One roller of a powered conveyor bed takes the drive and passes it on to the rest. This part is its shell, on which loads run.

- Outside diameter 63.5 mm, like the other rollers in the bed.
- It turns at 46 rpm on two 6205 ball bearings, 25 × 52 × 15 mm. Their inner faces lie 597 mm either side of its middle, and their outer rings turn with it.
- Sprockets bored 63.8 mm are welded on, centred 530.5, 544.9, 574.5 and 600.5 mm from the middle towards one end. The last is 11.7 mm wide and takes the drive.
- At the sprocket end, the axle's fixed seat stands 618.5 mm from the middle.
- Loads: 143 N m of torque, 4.2 kN on the bearing at the sprocket end, and 200 kg resting on the shell.
- 200 a year.

The bearings set the wall. A 52 mm seat needs a shoulder inside it, so the bore must be well under 52 mm. I take 63.5 × 7.9 mm tube in S235, which welds readily. Its 47.6 mm bore leaves a shoulder 2.2 mm high, and 5.8 mm of wall remains around each seat.

The drive sprocket lies directly over one seat, and welding it would pull a finished bore out of round. So the tube is sawn, the sprockets are welded on, and only then are the ends faced and the seats bored.

The seats are 51.98 mm, a light press fit, because a ring that turns under a load that stands still creeps in a loose seat. They are 16 mm deep, so each bearing sits 1 mm inside the end. The length is 1226 mm, which clears the axle's seat by 5.5 mm. The ends have 0.5 mm chamfers to start the bearings. The surface stays bare and oiled, since paint would wear off under the loads.

The part in build123d (millimetres):

```python
"""Drive tube."""

from build123d import *

IN = 25.4
TUBE_D = 2.5 * IN
TUBE_L = 1226
DRIVE_WALL = 0.3125 * IN
BALL_D = 52
SEAT_D, SEAT_L, TUBE_CHAMFER = BALL_D - 0.02, 16, 0.5  # N7, for the ring that turns
SEAT_X = TUBE_L / 2 - SEAT_L


def tube(wall):
    with BuildPart() as part:
        with BuildSketch(Plane.YZ):
            Circle(TUBE_D / 2)
            Circle(TUBE_D / 2 - wall, mode=Mode.SUBTRACT)
        extrude(amount=TUBE_L / 2, both=True)
    return part.part


with BuildPart() as part:
    add(tube(DRIVE_WALL))
    with BuildSketch(Plane.YZ.offset(-TUBE_L / 2), Plane.YZ.offset(SEAT_X)):  # housing seats for 6205 bearings
        Circle(SEAT_D / 2)
    extrude(amount=SEAT_L, mode=Mode.SUBTRACT)
    ends = part.faces().filter_by(Axis.X).sort_by(Axis.X)
    chamfer(ends[0].edges() + ends[-1].edges(), TUBE_CHAMFER)

result = part.part
```
